In a robot's wrist the torch hose enters through a slot that cuts right through the grease-filled gear room. Something must part the two. Zero is where the wrist's axes cross; x points to the tool, z along the slot.

- Slot: 30.4 wide, from the back face at x = −40 to its floor at x = 11, running through the full 84 of z
- Gear openings in its sides reach back to x = −23; the opening in its floor is 58 across
- Hose 22, which swings ±130° in the slot and rubs along it
- Hose coupling on the floor: flange 25 x 80, stem 17 through the floor, face O-ring 19 x 1.5, two M4 screws at z = ±35 into the housing
- Grease inside, spatter dust outside
- 60 a year

A U-shaped liner bedded in sealant shuts all three openings at once. An extruded 6063-T6 channel has just this form, so the part is only sawn to length, drilled in a jig, rounded at the walls' edges and anodised. The anodising also stands up to the rubbing hose.

The hose rubs across the walls' edges where it leaves the channel, and sharp ones would cut into it. So the inner edges of both walls, along the back and at the sawn ends, are rounded to 1 mm before anodising.

The channel is 30 wide, which leaves 0.2 mm a side for sealant. With 2 mm walls it is 26 inside, so the 22 hose has 2 mm each way and the coupling's flange 0.5 mm.

It is 40 deep, so its walls end at x = −29 and overlap the side openings by 6 mm. At 80 long it covers the 58 opening with 11 mm to spare at each end.

The floor has a 17.5 hole for the stem, small enough for the O-ring to seal on the metal round it. Two 4.5 holes at z = ±35 let the coupling's screws clamp the trough to the housing.

CAD program (CadQuery, mm):

```python
"""Hose trough. Lines the slot in the wrist; bedded in sealant, it shuts the gear room."""

import cadquery as cq

CLEAR = {3: 3.4, 4: 4.5, 5: 5.5, 6: 6.6, 8: 9, 10: 11, 12: 13.5, 16: 18, 20: 22}  # ISO 273

STEM_D = 17
TROUGH_X, TROUGH_W, TROUGH_H, TROUGH_WALL, TROUGH_L = 11, 30, 40, 2, 80  # the torch hose bends in it, close to the axis about which the wrist swings
SWIVEL_D, SWIVEL_PCD = 4, 70  # swivel screws

TROUGH_ROUND = 1  # on the walls' inner edges, as the hose rubs across them; before anodising

# one wall
wall = (
    cq.Workplane("XY", origin=(TROUGH_X - TROUGH_H, TROUGH_W / 2 - TROUGH_WALL, -TROUGH_L / 2))
    .box(TROUGH_H - TROUGH_WALL, TROUGH_WALL, TROUGH_L, centered=False)
    .faces("<Y")
    .edges("not >X")  # all but the edge at the floor
    .fillet(TROUGH_ROUND)
)

# the floor
floor = cq.Workplane("YZ", origin=(TROUGH_X - TROUGH_WALL, 0, 0)).rect(TROUGH_W, TROUGH_L).extrude(TROUGH_WALL)

trough = (
    floor.union(wall)
    .union(wall.mirror("XZ"))
    .copyWorkplane(cq.Workplane("YZ", origin=(TROUGH_X, 0, 0)))
    .pushPoints([(0, SWIVEL_PCD / 2), (0, -SWIVEL_PCD / 2)])
    .hole(CLEAR[SWIVEL_D])  # swivel screws
    .pushPoints([(0, 0)])
    .hole(STEM_D + 0.5)  # stem
)

result = trough
```
